You have the frame of a hand cherry pitter, 200,000 a year. Datum: the cup's axis and the underside of the floor, x rearward, z up, in mm.

The cup drops in from above. Its body is 20.4 across and its flange, 22.6 across, must rest on the floor. Behind it stands a stripper on a flat foot 17.2 wide, from x 9 to 21, pressing down with up to 130 N. A leaf spring 12 wide rests its toe at x 58, z -0.5.

Two rivets cross at the rear: 3.0 diameter at x 109.5, z 11.2, and 2.5 at x 116.2, z 9.0. Both grip 17.0 over the outside and carry about 50 N. Between your sides there must be 15.4 clear.

A latch swings on the rear rivet. Stop it when its flat underside runs from (118.8, 5.8) to (122.4, 0.7).

It meets acid juice and dishwashers. Keep it under 30 wide.

The piece has to be stiff, hold two rivets in line and survive juice, so it is one channel drawn from 0.8 mm 304 sheet. At this volume a die set pays, and the ear holes are pierced after forming so that they line up.

The walls are 4.3 mm high and the plan is 25.4 mm at its widest, inside the 30 allowed. The head has a 21.6 mm hole: the cup's body passes, and its 22.6 mm flange laps the edge by 0.5 mm all round, enough for a weld to close.

At the rear the walls rise into ears of 10.2 mm radius. They are 17 mm over the outside, which leaves the 15.4 mm asked for between them. The holes are 0.1 mm over the rivets.

A shallow belly, 2.2 mm deep, lowers the floor to where the spring's toe rests. The floor's end is turned up at 45° into a heel, whose edge at x 120.4, z 3.5 meets the latch's underside.

CAD program (FreeCAD, mm):

```python
"""Lower arm."""

import math

import FreeCAD as App
import Part
from FreeCAD import Vector

T = 0.8  # sheet of the lower arm and the cup
FORM_H = 30  # reach of a press form, before the walls are trimmed
HEAD_R = 12.7
HEAD_HOLE = 21.6  # the cup hangs through it
LOWER_HALF = 8.5  # half the width over the ears
LOWER_SIDE = [(0, 9), (47, 12.7), (100, LOWER_HALF)]  # an arc: along, half width
LOWER_WALL, LOWER_EDGE_R = 4.3, 1.6
HEEL_X, HEEL_SLOPE = 117.5, 45  # the floor's end is turned up, and stops the latch
LOWER_END, HEEL_H = 120.4, 3.5
NECK_R, WAIST_R, BLEND_R = 3, 30, 4
BELLY_X, BELLY_L, BELLY_W, BELLY_DEPTH = 63, 70, 18, 2.2
PIVOT = Vector(109.5, 0, 11.2)
EAR_R, EAR_DROP = 10.2, 15  # a half circle over a half ellipse
PIVOT_D, GUIDE_D, RIVET_PLAY = 3, 2.5, 0.1
RIVET_PITCH, SLOPE = 7, 18
GUIDE = PIVOT + Vector(math.cos(math.radians(SLOPE)), 0, -math.sin(math.radians(SLOPE))) * RIVET_PITCH


def arc(start, end, centre):
    """The shorter arc between two points about a centre."""
    radius = start.distanceToPoint(centre)
    middle = centre + ((start - centre) + (end - centre)).normalize() * radius
    return Part.Arc(start, middle, end).toShape()


def barrel(along_r, across_r, x, z):
    """A ring about y, whose outer face is curved by both radii."""
    circle = Part.makeCircle(across_r, Vector(across_r - along_r, 0, 0))
    ring = Part.Face(Part.Wire([circle])).revolve(Vector(0, 0, 0), Vector(0, 1, 0), 360)
    return ring.translated(Vector(x, 0, z))


def lower_plan(inset=0):
    """The outline of the lower arm, seen from above."""
    side = Part.Circle(*[Vector(x, -y, 0) for x, y in LOWER_SIDE])
    middle, side_r = side.Center, side.Radius

    # centre of the neck's fillet, which touches the head and the side
    to_head, to_side, apart = HEAD_R + NECK_R, side_r + NECK_R, middle.Length
    toward = Vector(middle.x / apart, middle.y / apart, 0)
    along = (to_head**2 - to_side**2 + apart**2) / (2 * apart)
    neck = toward * along + Vector(toward.y, -toward.x, 0) * math.sqrt(to_head**2 - along**2)

    # centre of the waist's fillet, which touches the side and the straight end
    waist_y = -LOWER_HALF - WAIST_R
    waist_x = middle.x + math.sqrt((side_r + WAIST_R) ** 2 - (waist_y - middle.y) ** 2)
    waist = Vector(waist_x, waist_y, 0)

    head_end = neck * ((HEAD_R - inset) / to_head)
    side_start = middle + (neck - middle).normalize() * (side_r - inset)
    side_end = middle + (waist - middle).normalize() * (side_r - inset)
    straight = Vector(waist_x, inset - LOWER_HALF, 0)
    corner = Vector(LOWER_END + FORM_H - inset, inset - LOWER_HALF, 0)
    near = [
        arc(head_end, side_start, neck),
        arc(side_start, side_end, middle),
        arc(side_end, straight, waist),
        Part.makeLine(straight, corner),
    ]
    far = [edge.mirror(Vector(0, 0, 0), Vector(0, 1, 0)) for edge in reversed(near)]
    end = Part.makeLine(corner, Vector(corner.x, -corner.y, 0))
    head = Part.Arc(
        Vector(head_end.x, -head_end.y, 0), Vector(inset - HEAD_R, 0, 0), head_end
    ).toShape()
    return Part.Wire(near + [end] + far + [head])


def is_upright(face):
    u0, u1, v0, v1 = face.ParameterRange
    return abs(face.normalAt((u0 + u1) / 2, (v0 + v1) / 2).z) < 0.01


def lower_form(inset=0):
    """The lower arm's outside as a solid or, inset by the sheet, the room in it."""
    across, along = ((size**2 / 4 + BELLY_DEPTH**2) / (2 * BELLY_DEPTH) for size in (BELLY_W, BELLY_L))
    size = 3 * LOWER_END
    above_heel = Part.makeBox(size, size, size, Vector(-size / 2, -size / 2, inset))
    above_heel.rotate(Vector(0, 0, 0), Vector(0, 1, 0), -HEEL_SLOPE)
    above_heel.translate(Vector(HEEL_X, 0, 0))
    below_floor = Part.makeBox(
        2 * BELLY_L,
        4 * BELLY_W,
        5 * BELLY_DEPTH,
        Vector(BELLY_X - BELLY_L, -2 * BELLY_W, inset - 5 * BELLY_DEPTH),
    )
    belly = barrel(along - inset, across - inset, BELLY_X, along - BELLY_DEPTH).common(below_floor)
    walls = Part.Face(lower_plan(inset)).extrude(Vector(0, 0, FORM_H)).translated(Vector(0, 0, inset))
    form = belly.fuse(walls).common(above_heel)
    bend = min(form.Edges, key=lambda edge: edge.CenterOfMass.distanceToPoint(Vector(HEEL_X, 0, 0)))
    form = form.makeFillet(BLEND_R - inset, [bend])
    # where the upright walls meet the floor
    foot = [
        edge
        for face in form.Faces
        if is_upright(face)
        for edge in face.Edges
        if abs(edge.tangentAt(edge.FirstParameter).z) < 0.9 and edge.BoundBox.ZMin < FORM_H / 2
    ]
    form = form.makeFillet(LOWER_EDGE_R - inset, foot)
    lowest = min(form.Faces, key=lambda face: face.CenterOfMass.z)
    return form.makeFillet(BLEND_R + inset, lowest.Edges)


def ear_fillet(rim):
    """The fillet between a rim at this height and an ear: its centre's distance
    along from the pivot, and the angle on the ellipse where it ends."""
    low, high = -math.pi / 2, 0
    for _ in range(60):
        angle = (low + high) / 2
        normal = Vector(EAR_DROP * math.cos(angle), EAR_R * math.sin(angle), 0).normalize()
        centre = Vector(EAR_R * math.cos(angle), EAR_DROP * math.sin(angle), 0) + normal * T
        if PIVOT.z + centre.y < rim + T:
            low = angle
        else:
            high = angle
    return centre.x, angle


wall_foot, wall_angle = ear_fillet(LOWER_WALL)
heel_foot, heel_angle = ear_fillet(HEEL_H)

heel_rim = Vector(PIVOT.x + heel_foot, 0, HEEL_H)
heel_tip = PIVOT + Vector(EAR_R * math.cos(heel_angle), 0, EAR_DROP * math.sin(heel_angle))
wall_rim = Vector(PIVOT.x - wall_foot, 0, LOWER_WALL)
wall_tip = PIVOT + Vector(-EAR_R * math.cos(wall_angle), 0, EAR_DROP * math.sin(wall_angle))
ear_front, ear_back = PIVOT - Vector(EAR_R, 0, 0), PIVOT + Vector(EAR_R, 0, 0)
# its angles run from the top towards +x
ellipse = Part.Ellipse(PIVOT + Vector(0, 0, EAR_DROP), ear_back, PIVOT)

bottom_front = Vector(-LOWER_END, 0, LOWER_WALL - 10)
bottom_back = Vector(LOWER_END, 0, LOWER_WALL - 10)
heel_end = Vector(LOWER_END, 0, HEEL_H)
wall_end = Vector(-LOWER_END, 0, LOWER_WALL)
profile = Part.Wire(
    [
        Part.makeLine(bottom_front, bottom_back),
        Part.makeLine(bottom_back, heel_end),
        Part.makeLine(heel_end, heel_rim),
        arc(heel_rim, heel_tip, heel_rim + Vector(0, 0, T)),
        Part.ArcOfEllipse(ellipse, math.pi / 2, math.pi / 2 - heel_angle).toShape(),
        Part.Arc(ear_back, PIVOT + Vector(0, 0, EAR_R), ear_front).toShape(),
        Part.ArcOfEllipse(ellipse, 3 * math.pi / 2 + wall_angle, 3 * math.pi / 2).toShape(),
        arc(wall_tip, wall_rim, wall_rim + Vector(0, 0, T)),
        Part.makeLine(wall_rim, wall_end),
        Part.makeLine(wall_end, bottom_front),
    ]
)
reach = HEAD_R + 1
side = Part.Face(profile).extrude(Vector(0, 2 * reach, 0)).translated(Vector(0, -reach, 0))

arm = lower_form().cut(lower_form(T)).common(side)
arm = arm.cut(Part.makeCylinder(HEAD_HOLE / 2, 2 * FORM_H, Vector(0, 0, -FORM_H)))
for at, d in ((PIVOT, PIVOT_D), (GUIDE, GUIDE_D)):
    arm = arm.cut(
        Part.makeCylinder((d + RIVET_PLAY) / 2, 2 * reach, Vector(at.x, -reach, at.z), Vector(0, 1, 0))
    )

result = arm
Part.show(result)
```
